In a pressure regulator, a metal poppet closes upwards against a replaceable ring. The ring must shut off 34 bar of dry nitrogen without lubrication, 1,500 rings a year.

- Housing: bore 13 mm with a flat floor, open in the middle over 9 mm.
- A threaded bushing with a flat end and a 5 mm bore closes the housing from above. Tightened to its stop, it leaves 1.9 mm of height, and the ring must seal against the floor.
- Poppet: 7 mm across, cone of 120 degrees included, with a 2.4 mm stem that passes up through the ring. A spring adds 15 N to the supply's push.
- The area closed off may be 24 mm² at most, since supply pressure on it disturbs the outlet.
- At least 10 mm² must stay free round the stem.
- Temperature: 0 to 52 °C.

Shutting off dry gas against metal calls for a material that yields a little but doesn't creep away under 34 bar. PCTFE does this, and it is clean in nitrogen.

The bore is 4.8 mm, which leaves 13.6 mm² round the stem. Its lower mouth opens to 5.4 mm at the poppet's own 120 degrees, so the closed area is 22.9 mm² at most. The conical band is 0.3 mm wide in plan. Supply and spring press it with 22.9 × 3.4 + 15 = 93 N on 4.8 mm², about 19 MPa.

The ring is 2.0 mm thick in 1.9 mm of room. The bushing squeezes it by 5%, which seals its outer path, and then stops on metal. A diameter of 12.9 mm lets it drop into the housing.

It is turned from rod, with bore and cone in one chucking, because the poppet finds both together.

CAD program (build123d, mm):

```python
"""Seat."""

from math import radians, tan
from build123d import *

SEAT_THREAD = (14, 1, 13)
SLIP = 0.1
SEAT_T = 2
SEAT_BORE = 4.8
CONE = 120
CONE_EDGE = 0.3
CUT = Mode.SUBTRACT


def turned(*outline, mode=Mode.ADD, on=Plane.XY):
    """Revolves an outline of (diameter, height) about the plane's normal."""
    with BuildSketch(Plane(on.origin, on.x_dir, -on.y_dir)) as section:
        Polygon(*[(d / 2, z) for d, z in outline], align=None)
    revolve(section.sketch, Axis(on.origin, on.z_dir), mode=mode)


def ring(d, bore, low, high, mode=Mode.ADD):
    turned((bore, low), (d, low), (d, high), (bore, high), mode=mode)


with BuildPart() as p:
    ring(SEAT_THREAD[2] - SLIP, SEAT_BORE, 0, SEAT_T)
    turned((0, 0), (SEAT_BORE + 2 * CONE_EDGE, 0), (0, (SEAT_BORE / 2 + CONE_EDGE) / tan(radians(CONE / 2))), mode=CUT)

result = p.part
```
